We need the frame that closes the front of a survey drone's battery bay. Measure x from the centreline and z up from the ground. The fuselage skin is bonded round it; at this station it is about 143 mm wide, with its keel at z = 98. A 3 mm battery tray meets the rear face with its top at z = 110 and has two tabs, 12 mm wide, at x = ±22. Two packs of 2.5 kg, stacked from z = 110 to 240, push forward at 3 g, so 150 N. They push through foam frames 64 mm wide and 98 mm high, with 12 mm rims, that stand on the tray. An airspeed sensor, 24 mm wide, is taped to the front face at x = 0, z = 150, and its lead must pass aft on the right. A joining strip runs unbroken under the spine at z = 238. Keep it light. 150 a year.

This is a flat plate with a bonded edge and a modest push, so I laser-cut it from 3 mm aircraft plywood. That needs no tooling, and the outline can follow the skin with 0.15 mm left for adhesive at the front face. The edge is cut square while the skin widens aft, so the gap grows to about 1 mm at the rear face, and the adhesive must fill it.

The top is cut straight at z = 212. That clears the spine strip, yet the plate still overlaps the lowest 37 mm of the upper pack, which begins at z = 175. Two slots of 12.2 x 3.2 mm take the tray's tabs with 0.1 mm of play all round, so the tray sets the frame's height while the glue cures.

Two windows of 30 x 60 mm take out weight, and the right one passes the sensor's lead. They start at x = ±29. The middle strip is therefore 58 mm wide: the sensor has a flat face, and the foam frame's side rims, from x = 20 to 32, bear on wood over 9 of their 12 mm.

The part in FreeCAD (millimetres):

```python
"""Nose bulkhead."""

import math

import FreeCAD as App
import Part
from FreeCAD import Vector

BOND = 0.15
HULL_WALL = 1.0
NOSE = -3
TAIL_END = 1345
HULL_ROWS = [  # y, half width, keel, widest line, spine
    (NOSE, 0, 158, 158, 158), (17, 38, 123, 161, 203), (67, 65, 103, 167, 233), (147, 83, 91, 176, 258), (257, 92, 84, 186, 277),
    (397, 95, 79, 194, 288), (547, 93, 78, 200, 289), (697, 84, 90, 205, 283), (847, 69, 114, 211, 277), (997, 53, 148, 219, 272),
    (1127, 41, 181, 229, 270), (1237, 33, 201, 237, 270), (TAIL_END, 28, 215, 243, 271)]
HULL_FULLNESS, HULL_DRAFT = 2.5, 0.025
PLY = 3
NOSE_FRAME = 89
FLOOR_Z = 110  # top of the battery tray
TAB_X, TAB_W = 22, 12
BAY_TOP = 212


def mix(a, b, t):
    return a + (b - a) * t


def brick(x0, x1, y0, y1, z0, z1):
    return Part.makeBox(x1 - x0, y1 - y0, z1 - z0, Vector(x0, y0, z0))


def batten(xs, ys):
    """The natural cubic spline through the points."""
    steps = [b - a for a, b in zip(xs, xs[1:])]
    slopes = [(b - a) / h for a, b, h in zip(ys, ys[1:], steps)]
    factors, bends = [0.0], [0.0]
    for k in range(1, len(steps)):
        pivot = 2 * (steps[k - 1] + steps[k]) - steps[k - 1] * factors[-1]
        factors.append(steps[k] / pivot)
        bends.append((6 * (slopes[k] - slopes[k - 1]) - steps[k - 1] * bends[-1]) / pivot)
    bends.append(0.0)
    for k in range(len(steps) - 1, 0, -1):
        bends[k] -= factors[k] * bends[k + 1]

    def value(x):
        k = min(max(sum(a <= x for a in xs) - 1, 0), len(steps) - 1)
        t = (x - xs[k]) / steps[k]
        return mix(ys[k], ys[k + 1], t) - steps[k] ** 2 * t * (1 - t) * ((2 - t) * bends[k] + (1 + t) * bends[k + 1]) / 6
    return value


HULL_LINES = [batten([math.sqrt(row[0] - NOSE) for row in HULL_ROWS], [row[k] for row in HULL_ROWS]) for k in (1, 2, 3, 4)]


def station(y, inset=0.0):
    """Half width, keel, widest line and spine of the fuselage at y, inset under its skin."""
    def at(where):
        return [line(math.sqrt(where - NOSE)) for line in HULL_LINES]
    return [a + way * inset * math.hypot(1, (b - a) / 0.01) for a, b, way in zip(at(y), at(y + 0.01), (-1, 1, 0, -1))]


def hull_height(x, y, up, inset=0.0):
    """The height of the upper (up = 1) or lower skin."""
    half, keel, mid, spine = station(y, inset)
    rise = max(1 - abs(x / half) ** HULL_FULLNESS, 0) ** (1 / HULL_FULLNESS)
    return mid + up * rise * ((spine - mid if up > 0 else mid - keel) - HULL_DRAFT * abs(x))


def hull_edge(y, inset=0.0, side=1):
    half, points = station(y, inset)[0], []
    for k in range(21):
        s, c = abs(math.sin(k * math.pi / 20)), math.cos(k * math.pi / 20)
        x = half * s / (s ** HULL_FULLNESS + abs(c) ** HULL_FULLNESS) ** (1 / HULL_FULLNESS)
        points.append(Vector(side * x, y, hull_height(x, y, 1 if c > 0 else -1, inset)))
    curve = Part.BSplineCurve()
    curve.interpolate(Points=points, Parameters=[float(k) for k in range(21)])
    return curve.toShape()


def hull_wire(y, inset=0.0):
    return Part.Wire([hull_edge(y, inset, 1), hull_edge(y, inset, -1)])


def frame_blank(y, thickness):
    """A plate that fits inside the skin from y aft."""
    tight = min((y, y + thickness), key=lambda v: station(v)[0])
    face = Part.Face(hull_wire(tight, HULL_WALL + BOND))
    return face.translated(Vector(0, y - tight, 0)).extrude(Vector(0, thickness, 0))


def opening(x, z, width, height, radius=0):
    """A cutter through the bulkhead, centred on x, z."""
    block = brick(x - width / 2, x + width / 2, NOSE_FRAME, NOSE_FRAME + PLY, z - height / 2, z + height / 2)
    if radius:
        corners = [e for e in block.Edges if e.BoundBox.YLength > PLY / 2]
        block = block.makeFillet(radius, corners)
    return block


cutters = [brick(-100, 100, NOSE_FRAME, NOSE_FRAME + PLY, BAY_TOP, 300)]
for s in (1, -1):
    cutters.append(opening(s * 44, 162, 30, 60, 30 * 0.4))
    cutters.append(opening(s * TAB_X, FLOOR_Z - PLY / 2, TAB_W + 0.2, PLY + 0.2))

frame = frame_blank(NOSE_FRAME, PLY)
for cutter in cutters:
    frame = frame.cut(cutter)

result = frame
Part.show(result)
```
